This part ties together the front of a small walking robot's torso. Datum: midway between the hip axes, y backward, z up, in mm. Two hip servos (x = ±37, z −13 to 38) have front faces at y = −23.5 with a 24 mm horn on the axis and M2.5 threads at x = ±37 ± 9.5, z = 18 and 35. Two shoulder servos, from z = 46 up, have front faces at y = −13 with M2.5 threads at x = ±37 ± 14, z = 54 and 84. A neck servo passes forward through x ±13, z 50 to 97. A deck on top of these servos, z 97 to 98.5, reaches forward over this part within x ±24. The chest cover is screwed on from behind at (±53, 104.5) and (±12, 6), and a battery tray from the front at (±8, 24.5), all with 2.9 mm tapping screws. At this part's depth the legs' brackets swing in to x = 17 at z = −13 and x = 16 at z = −17. Each servo can stall at 2.5 N m; 400 are needed a year.

The two pairs of servo faces lie 10.5 mm apart in depth, so one sheet with a step can reach both. I laser-cut it from 1.5 mm 5052-H32 and make the step with two bends, which needs no tool at 400 a year.

The step lies at z = 42.5 to 44, in the gap between the hip servos' tops at 38 and the shoulder servos' lower ends at 46. Above it, a 30 mm wide opening lets the 26 mm neck servo through. Two ears rise beside it to z = 108.5 for the chest cover's upper screws.

Below, a tongue runs down between the hips to z = −17 for the lower pair. It narrows to 26 mm at its foot, so that the leg brackets pass it when they swing in. Each servo is held by four M2.5 screws in 2.9 mm holes, which leave room for folding errors.

The part in CadQuery (millimetres):

```python
"""Front frame. Ties the hip servos together, and steps back to carry the shoulder servos."""

import math

import cadquery as cq

T = 1.5  # bracket sheet, and its inside bend radius
M25_CLEAR = 2.9
M3_CLEAR = 3.4
SERVO_SIDE, SERVO_FACE = 13, 23.5  # from the axis to the long sides and the near end; half the depth
HORN_FACE = 29.5
LUG_X = 9.5
LUG_NEAR = 18
LUG_FAR = 35
NEAR_LUGS = [(-LUG_X, LUG_NEAR), (LUG_X, LUG_NEAR)]
FAR_LUGS = [(-LUG_X, LUG_FAR), (LUG_X, LUG_FAR)]
SIDE_LUG_Z, SIDE_LUG_Y = 14, (0, 30)  # shoulder servo: M2.5 holes in the sides and the near end
FORK_REACH = 26
HIP_X = 37
SHOULDER_X, SHOULDER_RISE = 97, 84
HUB_T = 4.5
DECK_Z = SHOULDER_RISE + SERVO_SIDE
PITCH_SERVO_X = SHOULDER_X - FORK_REACH - HUB_T - HORN_FACE
FRAME_STEP = 42.5
PELVIS = [(13, -17, 2), (16, -11), (24, -3, 3), (24, 13, 3)]
HIP_HOLES = [(s * HIP_X + x, y) for s in (1, -1) for x, y in NEAR_LUGS + FAR_LUGS]
TOP_BOSS, LOW_BOSS = (53, 104.5), (12, 6)  # the chest cover's upper and lower screws
TRAY_SCREWS = [(-8, 24.5), (8, 24.5)]


def across(y):
    """The upright plane at y, seen from the front; it extrudes toward the front."""
    return cq.Workplane("XZ", origin=(0, y, 0))


def plate(y, corners):
    """An upright sheet through corners (x, z), or (x, z, radius) where it is rounded."""
    body = across(y).polyline([corner[:2] for corner in corners]).close().extrude(T)
    for x, z, radius in (corner for corner in corners if len(corner) > 2):
        body = body.edges(cq.selectors.NearestToPointSelector((x, y - T / 2, z))).fillet(radius)
    return body


def both_sides(*half):
    """The corners of an outline that is symmetric about its y axis."""
    return [*half, *[(-x, *rest) for x, *rest in reversed(half) if x]]


def holes(y, d, places):
    return across(y).pushPoints(places).circle(d / 2).extrude(T)


SHOULDER_HOLES = [(s * PITCH_SERVO_X + x, SHOULDER_RISE - y) for s in (1, -1) for x in (-SIDE_LUG_Z, SIDE_LUG_Z) for y in SIDE_LUG_Y]


def pair(x, z):
    return [(x, z), (-x, z)]


half, low, high = 51, FRAME_STEP - T, FRAME_STEP + 2 * T
front, back = -SERVO_FACE + T, -SERVO_SIDE - 2 * T

lower = (
    plate(-SERVO_FACE, both_sides(*PELVIS, (half, PELVIS[-1][1], 3), (half, low)))
    .cut(holes(-SERVO_FACE, M25_CLEAR, HIP_HOLES))
    .cut(holes(-SERVO_FACE, M3_CLEAR, pair(*LOW_BOSS) + TRAY_SCREWS))
)

# the step between the two upright sheets, with a bend at each end
inner = T * math.sqrt(0.5)
outer = 2 * inner
step = (
    cq.Workplane("YZ")
    .moveTo(front - T, low)
    .threePointArc((front - inner, low + inner), (front, low + T))
    .lineTo(back, high - 2 * T)
    .threePointArc((back + outer, high - outer), (back + 2 * T, high))
    .lineTo(back + T, high)
    .threePointArc((back + inner, high - inner), (back, high - T))
    .lineTo(front, low + 2 * T)
    .threePointArc((front - outer, low + outer), (front - 2 * T, low))
    .close()
    .extrude(half, both=True)
)

ear = TOP_BOSS[1] + 4
upper = (
    plate(
        -SERVO_SIDE,
        both_sides(
            (half, high),
            (half, high + 2),
            (57, high + 5, 2),
            (57, ear, 3),
            (48, ear, 3),
            (44, DECK_Z - 1, 2),
            (15, DECK_Z - 1, 2),
            (15, high + 4, 2),
        ),
    )
    .cut(holes(-SERVO_SIDE, M25_CLEAR, SHOULDER_HOLES))
    .cut(holes(-SERVO_SIDE, M3_CLEAR, pair(*TOP_BOSS)))
)

result = lower.union(step).union(upper)
```
